Lower frame of a wall-climbing robot with two three-legged frames. Datum: steering axis, underside z=0, x rearward; mm.

- Legs at 180°, 300°, 60° about (-97,0): 70-wide brackets on z=22, M5 at radius 358.5, ±19; 3 mm dowels at 347.5, ±6. Cylinders start at 367.5; lifted rod plates at 368.
- Rail beds 200x18, undersides z=20.5, centred (-50,-51), (-50,53); M3 at x=-130…30, pitch 40, y=±52. Stops: M4 at x=-157.5/57.5, y=±43/±61.
- Stride cylinder, 34 square, axis y=0, z=32; M5 at x=32/-108, y=±11; tubes drop at y=26, in elbows 10.2 wide. Its 26-wide lug reaches z=19, and the lug's washer x=-250. At full stride a 24 mm washer on the tail rod comes in to x=47 and reaches z=20.
- Controls below, M4: (-272,±16), (-103,-44), (3,-44), (-35,6), (-35,70), (-164,-52), (-114,-52), (-149,47), (-131,65), (51,±8), (26,71), (62,71).
- Lifted 30 mm caps enter the underside by 6 at radius 290.
- Foot pull 110 N at radius 380. Safety shackle: 16 mm hole at (-437,46), 2.2 kN.
- Payload ties along each arm, radius 200 to 320. Wet; two yearly.

The legs, rails and cylinder all need true seats in one plate, so I rout it from 22 mm phenolic laminate, which stands the water and needs no tooling.

- The cylinder lies in a trough 34.4 wide and 7 deep, open at the rear. It runs forward to x=-254, which leaves the lug's washer 4 mm.
- Bed grooves are 1.5 deep. One bed lies against its groove's flank; the other has 0.3 each way in its groove, of which its 3.4 mm holes round the M3 screws leave 0.2, so the carriages can set it parallel.
- Hollows 12 deep under the arms clear the caps by 6 and save weight. At the slots, 110 N x 260 mm over about 1,000 mm3 gives 29 MPa.
- Slots 8 wide take the ties along the arms.
- Arms end at 366, 2 mm short of the lifted rod plates.
- The eye has an 18 mm outer radius. Its two 10 x 22 mm sides carry 2,200 / 440 = 5 MPa on average; proof-load it before use.

CAD program (CadQuery, mm):

```python
"""Inner frame."""

import math
import cadquery as cq

REACH = 380  # frame centre to foot axis
INNER_X = -97  # inner frame's centre, from the steering axis
INNER_ARMS = (180, 300, 60)
STRIDE = 100
FRAME_T = 22
INNER_Z = 99
INNER_TOP = INNER_Z + FRAME_T
CLEAR = {2.2: 2.5, 3: 3.4, 4: 4.5, 5: 5.5}  # clearance holes
COUNTERBORE = {4: 8, 5: 11}
ARM_W = 70
SLOT_L, SLOT_W, SLOT_PITCH, SLOTS = 42, 8, 50, 5
SLOT_ROWS = ((25.5, 80), (8.5, 109))  # from the arm's middle, and the first slot's radius
END_SLOT_L, TIP_HOLE, TIP_HOLE_D = 21, (347.5, 6), 3.1  # a short slot ends each outer row; the bracket's dowels stand in the tip holes
HOLLOWS_FROM, HOLLOW_TO, HOLLOW_W, HOLLOW_DEEP, HOLLOW_CORNER = (190, 120, 120), 337, 61, 12, 6  # under the inner arms only, where a lifted, tilted foot's regulator cap rises 6 into it
INNER_SHORT = 1.5
EYE_AT, EYE_R, EYE_D, EYE_BLEND, EYE_CHAMFER = (340, -46), 18, 16, 6, 1.5  # the safety line's eye behind the nose bracket: 15 MPa under a caught fall of 2.2 kN
DECK_REAR, DECK_HALF, DECK_FILLET, DECK_CORNER = 68, 80, 22, 6
FLARE_START, FLARE_END = -235, -165
FLARE_WINDOW, WINDOW_R = ((-222, 31), (-170, 31), (-170, 65)), 4
TROUGH_W, TROUGH_FRONT = 34.4, -254
DECK_WINDOWS = ((-49, 31, 94, 14), (-140, 27.5, 38, 12), (-185, 0, 118, 26), (-69, 0, 54, 26), (-10, 0, 36, 26))  # middle and size
LIFT_T = 25
ARM_END = REACH - LIFT_T / 2
BRACKET_SCREW_IN = 9
BRACKET_SCREW_Y = 19
ARM_SCREW_SINK = 5
RAIL_Y = 52
RAIL_L = 200
RAIL_W = 15
RAIL_PITCH = 40
RAIL_X = -STRIDE / 2  # the cylinder ends the stride 3 short of the rail stops, which only keep the carriages on
BED_W = 18
BED_LIP = (2.5, 2)
BED_SUNK = 1.5
BED_FLOAT = 0.3
BED_Y = RAIL_W / 2 + BED_LIP[0] - BED_W / 2
STOP_L = 15
STOP_SCREW_Y = 9
RAM_Z = 131
RAM_REAR = 42
RAM_L = 160
RAM_D = 34
RAM_CAP = 20
RAM_SCREW_Y = 11
RAM_CAPS = (RAM_REAR - RAM_CAP / 2, RAM_REAR - RAM_L + RAM_CAP / 2)
RAM_TUBE_Y, RAM_TUBE_HOLE = 27, 14
TROUGH_Z = RAM_Z - RAM_D / 2
BOX_X = -262
BOX_SCREWS = ((-10, -16), (-10, 16))
FUSES_AT = (-50, -44)
FUSES_SCREW_X = 53
ISLAND_AT = (-35, 38)
ISLAND_SCREW_Y = 32
MANIFOLD_AT = (-139, -52)
MANIFOLD_SCREW_X = 25
CROSS_AT = (-140, 56)
CROSS_HOLE = 9
SOCKET_AT = (51, 0)
SOCKET_SCREW_Y = 8
CLAMP_AT = (44, 71)
CLAMP_SCREW_X = 18


def polar(radius, angle):
    return radius * math.cos(math.radians(angle)), radius * math.sin(math.radians(angle))


def turned(point, angle, x=0):
    """A point of a part that stands x from the origin and is turned by angle."""
    return polar(math.hypot(point[0] + x, point[1]), angle + math.degrees(math.atan2(point[1], point[0] + x)))


def corners(x, y):
    return [(a * x, b * y) for a in (-1, 1) for b in (-1, 1)]


ARM_SCREWS = [(ARM_END - BRACKET_SCREW_IN, s * BRACKET_SCREW_Y) for s in (-1, 1)]
INNER_ARM_SCREWS = [(INNER_X + x, y) for a in INNER_ARMS for x, y in (turned(p, a) for p in ARM_SCREWS)]
RAIL_HOLES = [RAIL_PITCH * k for k in range(-2, 3)]
RAIL_SCREWS = [(RAIL_X + x, s * RAIL_Y) for s in (-1, 1) for x in RAIL_HOLES]
STOPS = [(RAIL_X + x, y) for x, y in corners((RAIL_L + STOP_L) / 2, RAIL_Y)]
STOP_SCREWS = [(x, y + s * STOP_SCREW_Y) for x, y in STOPS for s in (-1, 1)]
RAM_SCREWS = [(x, s * RAM_SCREW_Y) for x in RAM_CAPS for s in (-1, 1)]
UNIT_SCREWS = [(x + s * dx, y + s * dy) for (x, y), dx, dy in ((FUSES_AT, FUSES_SCREW_X, 0), (ISLAND_AT, 0, ISLAND_SCREW_Y), (MANIFOLD_AT, MANIFOLD_SCREW_X, 0)) for s in (-1, 1)]
TETHER_SCREWS = [(x + s * dx, y + s * dy) for (x, y), dx, dy in ((SOCKET_AT, 0, SOCKET_SCREW_Y), (CLAMP_AT, CLAMP_SCREW_X, 0)) for s in (-1, 1)]
CROSS_SCREWS = [(CROSS_AT[0] + s * CROSS_HOLE, CROSS_AT[1] + s * CROSS_HOLE) for s in (-1, 1)]
ARM_DOWELS = [(TIP_HOLE[0], s * TIP_HOLE[1]) for s in (-1, 1)]
INNER_TIP_HOLES = [(INNER_X + x, y) for a in INNER_ARMS for x, y in (turned(p, a) for p in ARM_DOWELS)]
EYE = (INNER_X - EYE_AT[0], -EYE_AT[1])
END_SLOTS = [(SLOT_ROWS[0][1] + SLOTS * SLOT_PITCH - (SLOT_L - END_SLOT_L) / 2, s * SLOT_ROWS[0][0]) for s in (-1, 1)]
BOX_FIXINGS = [(BOX_X + x, y) for x, y in BOX_SCREWS]


def slot_places(first):
    """Slot centres of an arm along +x, from that radius outward."""
    return [(start + k * SLOT_PITCH, s * y) for y, start in SLOT_ROWS for s in (-1, 1) for k in range(SLOTS) if start + k * SLOT_PITCH >= first]


NOSE_FIRST_SLOT, SIDE_FIRST_SLOT = 200, 100


def arm_plane(angle):
    """A workplane at the inner frame's centre, with x along the arm."""
    return cq.Workplane("XY", origin=(INNER_X, 0, 0)).transformed(rotate=(0, 0, angle))


def top_plane():
    return cq.Workplane("XY", origin=(0, 0, FRAME_T))


def upright_edges(body, x_from, x_to, y_from, y_to):
    box = cq.selectors.BoxSelector((x_from, y_from, 0), (x_to, y_to, FRAME_T))
    return body.edges("|Z").edges(box)


def arm_slots(angle, first):
    return (
        arm_plane(angle)
        .pushPoints(slot_places(first))
        .slot2D(SLOT_L, SLOT_W)
        .pushPoints(END_SLOTS)
        .slot2D(END_SLOT_L, SLOT_W)
        .extrude(FRAME_T)
    )


def arm_hollow(angle, start):
    return (
        arm_plane(angle)
        .moveTo((start + HOLLOW_TO) / 2, 0)
        .rect(HOLLOW_TO - start, HOLLOW_W)
        .extrude(HOLLOW_DEEP)
        .edges("|Z")
        .fillet(HOLLOW_CORNER)
    )


def inner_plate():
    """Three arms round a deck for the rails, drawn about the steering axis."""
    side = [(FLARE_START, ARM_W / 2), (FLARE_END, DECK_HALF), (DECK_REAR, DECK_HALF)]
    plate = cq.Workplane("XY").polyline([(x, -y) for x, y in side] + side[::-1]).close().extrude(FRAME_T)
    length = ARM_END - INNER_SHORT
    for angle in INNER_ARMS:
        plate = plate.union(arm_plane(angle).moveTo(length / 2, 0).rect(length, ARM_W).extrude(FRAME_T))
    plate = upright_edges(plate, FLARE_START - 1, DECK_REAR - 1, -DECK_HALF - 1, DECK_HALF + 1).fillet(DECK_FILLET)
    plate = upright_edges(plate, DECK_REAR - 1, DECK_REAR + 1, -DECK_HALF - 1, DECK_HALF + 1).fillet(DECK_CORNER)
    plate = plate.union(cq.Workplane("XY").moveTo(*EYE).circle(EYE_R).extrude(FRAME_T))
    return upright_edges(plate, EYE[0] - EYE_R, EYE[0] + EYE_R, ARM_W / 2 - 1, ARM_W / 2 + 1).fillet(EYE_BLEND)


def inner_windows():
    windows = cq.Workplane("XY").polyline(FLARE_WINDOW).close()
    for x, y, length, width in DECK_WINDOWS:
        windows = windows.moveTo(x, y).rect(length, width)
    return windows.extrude(FRAME_T).edges("|Z").fillet(WINDOW_R)


def trough():
    """For the stride cylinder; it is open at the rear."""
    end = DECK_REAR + DECK_CORNER + 1
    return (
        top_plane()
        .moveTo((TROUGH_FRONT + end) / 2, 0)
        .rect(end - TROUGH_FRONT, TROUGH_W)
        .extrude(TROUGH_Z - INNER_TOP)
        .edges("|Z")
        .fillet(DECK_CORNER)
    )


def bed_grooves():
    """The bed at -y lies against its groove's flank; the other floats, and is screwed down as the carriages set it."""
    return (
        top_plane()
        .pushPoints([(RAIL_X, BED_Y - RAIL_Y - BED_FLOAT), (RAIL_X, BED_Y + RAIL_Y)])
        .rect(RAIL_L + 2 * WINDOW_R, BED_W + 2 * BED_FLOAT)
        .extrude(-BED_SUNK)
        .edges("|Z")
        .fillet(WINDOW_R)
    )


frame = inner_plate()
for angle, first in zip(INNER_ARMS, (NOSE_FIRST_SLOT, SIDE_FIRST_SLOT, SIDE_FIRST_SLOT)):
    frame = frame.cut(arm_slots(angle, first))
for angle, start in zip(INNER_ARMS, HOLLOWS_FROM):
    frame = frame.cut(arm_hollow(angle, start))
frame = frame.cut(bed_grooves())
windows = inner_windows()
frame = frame.cut(windows).cut(windows.mirror("XZ"))
frame = frame.cut(trough())

# from below, where the workplane's y is reversed
underside = cq.Workplane(cq.Plane((0, 0, 0), (1, 0, 0), (0, 0, -1)))
frame = (
    frame.copyWorkplane(underside)
    .pushPoints([(x, -y) for x, y in INNER_ARM_SCREWS])
    .cboreHole(CLEAR[5], COUNTERBORE[5], ARM_SCREW_SINK)
    .pushPoints([(EYE[0], -EYE[1])])
    .cskHole(EYE_D, EYE_D + 2 * EYE_CHAMFER, 90)
)

frame = (
    frame.copyWorkplane(top_plane())
    .pushPoints([EYE])
    .cskHole(EYE_D, EYE_D + 2 * EYE_CHAMFER, 90)
    .pushPoints(RAM_SCREWS)
    .hole(CLEAR[5])
    .pushPoints(INNER_TIP_HOLES)
    .hole(TIP_HOLE_D)
    .pushPoints([(x, RAM_TUBE_Y) for x in RAM_CAPS])
    .hole(RAM_TUBE_HOLE)
    .pushPoints(RAIL_SCREWS)
    .hole(3)  # tapped M3
    .pushPoints(STOP_SCREWS + UNIT_SCREWS + BOX_FIXINGS + TETHER_SCREWS + CROSS_SCREWS)
    .hole(4)  # tapped M4
)

result = frame
```
